This piece carries a robot arm along two rails. Datum: the arm's upright axis, x along the track, y toward the drive; sizes in mm.

- Below: four guide blocks centred at (±150, ±100), each with M8 threads on a 40 square.
- Above: the arm's 360 square foot, with M16 screws at (±140, ±140) and 8 mm dowels at (−162, −100) and (162, 100).
- Drive bracket below: M10 screws from above at x ±135 and ±160, y 200. Its two 8 mm dowels at x ±100 must slide up and down.
- Buffer striker below: two M10 at (±16, 0).
- Cable bracket above: M8 at (208, 145) and (208, 200).
- M12 switches at (±215, 52) and (215, −52). Their leads come down from inside the foot's outline.
- At full overrun, a lifting eye 16 wide stands on y = 0 from x = ±214 outward.
- A crash tilts the arm with 4.9 kN m in any direction.
- 100 a year.

Everything mates on two parallel faces, so one flat plate does it: S235, laser-cut, drilled, and ground on both sides to 24 mm. A casting would still need both faces cut.

The foot's screws land about 41 mm from the middle of each guide block, so the crash load bends the plate over a short lever. The 24 mm depth holds the M16 threads, and it lets the block and striker screws sink below the arm's foot in counterbores.

The outline is 470 × 404 mm, just enough for the switches, the cable bracket and the foot. Two windows of 150 × 120 mm take out 6.7 kg between the blocks and let the switch leads through. Notches 25 mm deep and 26 mm wide at both ends clear the lifting eyes by 4 mm or more.

Holes for the drive's dowels are reamed 0.05 mm over size so that they slide. The outer edges and the windows' rims are chamfered 0.5 mm, above and below, and zinc keeps rust off. Left sharp, the windows' rims could chafe the switch leads.

The model, in CadQuery:

```python
"""Carriage."""

import math
import cadquery as cq

CLEAR = {3: 3.4, 4: 4.5, 5: 5.5, 6: 6.6, 8: 9, 10: 11, 12: 13.5, 16: 18, 20: 22}
HEAD_ROOM = {3: 6.5, 4: 8, 5: 10, 6: 11, 8: 14, 10: 18, 12: 20}
DRILL_POINT = 140
EDGE_BREAK = 0.5  # on the open edges of plates that are too long to tumble


def corners(u, v, u0=0, v0=0):
    return [(u0 + a * u, v0 + b * v) for a in (-1, 1) for b in (-1, 1)]


def point_of(d, angle=DRILL_POINT):
    return d / 2 / math.tan(math.radians(angle / 2))


DOWEL_PLAY = 0.05
RAIL_Y = 100
SWITCH = (12, 65)
SWITCH_AT = [(-215, 52), (215, 52), (215, -52)]  # both overtravels, and the one for the slow zones and home
STRIKER_SCREWS = [(-16, 0), (16, 0)]

CARRIAGE_HALF, CARRIAGE_Y, CARRIAGE_T, CARRIAGE_CORNER = 235, (-182, 222), 24, 10  # ground from 25 plate
CARRIAGE_WINDOWS = [(side * 120, 0) for side in (-1, 1)]
CARRIAGE_NOTCHES = [(side * CARRIAGE_HALF, 0) for side in (-1, 1)]  # take the eye bolts when the buffers are home
BLOCK_AT = corners(150, RAIL_Y)
BLOCK_SCREWS = corners(20, 20)
DRIVE_Y = 210
BRACKET_T = 20
BRACKET_Y = DRIVE_Y - BRACKET_T / 2
BRACKET_SCREW_X = (-160, -135, 135, 160)
BRACKET_DOWEL_X = (-100, 100)  # take the thrust, and guide the bracket up and down
CHAIN_BRACKET_SCREWS = [(208, 145), (208, 200)]
BASE_BOLTS, BASE_DOWELS = corners(140, 140), [(-162, -100), (162, 100)]

windows = (
    cq.Workplane("XY")
    .pushPoints(CARRIAGE_WINDOWS)
    .rect(150, 120)
    .extrude(-CARRIAGE_T)
    .edges("|Z")
    .fillet(14)
)
notches = (
    cq.Workplane("XY")
    .pushPoints(CARRIAGE_NOTCHES)
    .rect(50, 26)
    .extrude(-CARRIAGE_T)
    .edges("|Z")
    .fillet(8)
)

# The outline and the windows are chamfered, on the underside and top, before the holes are drilled
carriage = (
    cq.Workplane("XY")
    .moveTo(0, sum(CARRIAGE_Y) / 2)
    .rect(2 * CARRIAGE_HALF, CARRIAGE_Y[1] - CARRIAGE_Y[0])
    .extrude(-CARRIAGE_T)
    .edges("|Z")
    .fillet(CARRIAGE_CORNER)
    .cut(windows)
    .cut(notches)
    .faces("|Z")
    .edges()
    .chamfer(EDGE_BREAK)
)

carriage = (
    carriage
    # blocks
    .pushPoints([(x + u, y + v) for x, y in BLOCK_AT for u, v in BLOCK_SCREWS])
    .cboreHole(CLEAR[8], HEAD_ROOM[8], 9)
    # base
    .pushPoints(BASE_BOLTS)
    .hole(16)
    # striker
    .pushPoints(STRIKER_SCREWS)
    .cboreHole(CLEAR[10], HEAD_ROOM[10], 11)
    # bracket
    .pushPoints([(x, BRACKET_Y) for x in BRACKET_SCREW_X])
    .cboreHole(CLEAR[10], HEAD_ROOM[10], 11)
    # bracket dowels
    .pushPoints([(x, BRACKET_Y) for x in BRACKET_DOWEL_X])
    .hole(8 + DOWEL_PLAY)
    # chain
    .pushPoints(CHAIN_BRACKET_SCREWS)
    .hole(8)
    # tooling
    .pushPoints([(-22, 52), (22, 52), (0, -52)])
    .hole(9)
    # switches
    .pushPoints(SWITCH_AT)
    .hole(SWITCH[0] + 0.5)
)

# base dowels: the drill goes first, and runs deeper than the reamer
DOWEL_D, DOWEL_DEPTH = 7.98, 15
core, deep = DOWEL_D - 0.2, DOWEL_DEPTH + 1.5
dowel_hole = (
    cq.Workplane("XZ")
    .polyline([
        (0, 0),
        (DOWEL_D / 2, 0),
        (DOWEL_D / 2, -DOWEL_DEPTH),
        (core / 2, -DOWEL_DEPTH),
        (core / 2, -deep),
        (0, -deep - point_of(core)),
    ])
    .close()
    .revolve(360, (0, 0), (0, 1))
)
for x, y in BASE_DOWELS:
    carriage = carriage.cut(dowel_hole.translate((x, y, 0)))

result = carriage
```
